An ornament that looks like a heavy linked chain is to hang across the left front of a robot's pelvis, from the waist down toward the groin. Seen from the front, with x from the middle and height from the floor, it must stay below 1,101 mm, outside a loudspeaker grille of 7.5 mm radius at x 76, height 1,076, clear of ornaments that reach x 42 near 998 and x 68 near 1,044, and inboard of a shell joint that runs straight from x 12, height 888 to x 135, height 1,078. It lies on a shell with level sections |x/a|^2.4 + |y/b|^2.4 = 1, where a and b are 152 and 79 mm at 945, 152 and 86 at 1,000, 143 and 84 at 1,050 and 123 and 77 at 1,100; 50 a year are needed, and hands may pull at it.

Real links would rattle, catch fingers and need several glue joints. I make the chain one rigid piece, bonded along its whole back, so there is nothing loose to pull.

It is sintered in PA12 and painted silver. The back copies the shell's double curve with a 0.12 mm glue gap, which at 50 a year no mould could repay.

The outline starts 26 mm wide at the top, passes about 8 mm outside the speaker grille and follows the shell joint down to x 45, staying inboard of it. Corners are rounded by 5 mm.

At 7 mm front to back it is thick enough for deep shadows. Three slanting grooves, just under 3 mm wide and 3.1 mm deep, part it into four apparent links. Under them 3.9 mm remain, so it can be handled before bonding without snapping.

The model, in CadQuery:

```python
"""Left hip chain."""

import math
import cadquery as cq

BOND = 0.12  # glue line under a plate
PELVIS = ((884, -150, 150, -42, 50, 2.4), (905, -150, 150, -62, 74, 2.4), (945, -152, 152, -79, 94, 2.4), (1000, -152, 152, -86, 100, 2.4), (1050, -143, 143, -84, 88, 2.4),
          (1100, -123, 123, -77, 71, 2.4), (1140, -105, 105, -72, 64, 2.4), (1163, -102, 102, -72, 63, 2.4))
HIP_CHAIN = ((90, 1097), (116, 1097), (122, 1072), (110, 1060), (106, 1040), (90, 1014), (78, 996), (68, 978), (50, 970), (45, 984), (50, 1002), (64, 1004), (76, 1026), (88, 1040), (92, 1066))
HIP_CHAIN_JOINTS = ((104, 1066), (88, 1030), (70, 1003))


def running(steps):
    """The running total of steps, from 0."""
    marks = [0]
    for step in steps:
        marks.append(marks[-1] + step)
    return marks


def span(marks, s):
    """The index of the last mark that s has reached."""
    return sum(m <= s for m in marks) - 1


def arch(z, x0, x1, y0, y1, n, count=12):
    """Points at even steps round the front half of a section. n: 2 an ellipse, 3 full, 6 nearly square."""
    turns = [k * math.pi / 200 for k in range(201)]
    fine = [((x0 + x1) / 2 + (x1 - x0) / 2 * math.copysign(abs(math.cos(t)) ** (2 / n), math.cos(t)), y0 * (math.sin(t) ** (2 / n) if 0 < k < 200 else 0)) for k, t in enumerate(turns)]
    run = running(math.dist(a, b) for a, b in zip(fine, fine[1:]))
    points = [fine[0]]
    for k in range(1, count):
        s = run[-1] * k / count
        i = span(run, s)
        points.append([a + (b - a) * (s - run[i]) / (run[i + 1] - run[i]) for a, b in zip(fine[i], fine[i + 1])])
    points.append(fine[-1])
    return [cq.Vector(x, y, z) for x, y in points]


def spline(points):
    """The curve through an arch's points, square to the middle plane at both ends."""
    step = ((points[1] - points[0]).Length + (points[-1] - points[-2]).Length) / 2
    return cq.Edge.makeSpline(points, tangents=[cq.Vector(0, -step, 0), cq.Vector(0, step, 0)], parameters=list(range(len(points))), scale=False)


def curve(rows, steps):
    """A smooth curve through rows that never overshoots them: a function of the way along it."""
    marks = running(steps)
    rates = [[(v - u) / h for u, v in zip(a, b)] for a, b, h in zip(rows, rows[1:], steps)]
    slopes = [rates[0], *([2 * p * q / (p + q) if p * q > 0 else 0 for p, q in zip(a, b)] for a, b in zip(rates, rates[1:])), rates[-1]]

    def at(s):
        k = min(max(span(marks, s), 0), len(steps) - 1)
        t, h = min(max((s - marks[k]) / steps[k], 0), 1), steps[k]
        return [(1 + 2 * t) * (1 - t) ** 2 * a + t * (1 - t) ** 2 * h * p + t * t * (3 - 2 * t) * b + t * t * (t - 1) * h * q for a, b, p, q in zip(rows[k], rows[k + 1], slopes[k], slopes[k + 1])]
    return at


def even(rows, count):
    """Rows at even steps along the body's outline: a loft through uneven sections bulges."""
    steps = [math.hypot(b[0] - a[0], max(abs(v - u) for u, v in zip(a[1:5], b[1:5]))) for a, b in zip(rows, rows[1:])]
    along = curve(rows, steps)
    return [along(k * sum(steps) / (count - 1)) for k in range(count)]


def half(rows):
    """The front half of a smooth upright solid through rows (z, x0, x1, y0, y1, n), widest at y = 0."""
    wires = []
    for row in even(rows, 2 * len(rows) + 2):
        points = arch(*row)
        wires.append(cq.Wire.assembleEdges([spline(points), cq.Edge.makeLine(points[-1], points[0])]))
    return cq.Workplane(obj=cq.Solid.makeLoft(wires))


def patch(solid, points, thick, r=4, lift=BOND):
    """An armour plate that lies on a body's front half: its outline as seen from the front."""
    outline = cq.Sketch().polygon([*points, points[0]])
    if r:
        outline = outline.vertices().fillet(r)
    prism = cq.Workplane("XZ", origin=(0, 60, 0)).placeSketch(outline).extrude(460)
    return (
        solid.translate((0, -(lift + thick), 0))
        .intersect(prism, clean=False)
        .cut(solid.translate((0, -lift, 0)), clean=False)
    )


def make_left_hip_chain():
    pelvis = half(PELVIS)
    chain = patch(pelvis, HIP_CHAIN, 7, 5)
    for x, z in HIP_CHAIN_JOINTS:
        groove = [(x - 22, z + 8), (x + 22, z - 10), (x + 22, z - 7), (x - 22, z + 11)]
        chain = chain.cut(patch(pelvis, groove, 5, 0, lift=4), clean=False)
    return chain


result = make_left_hip_chain()
```
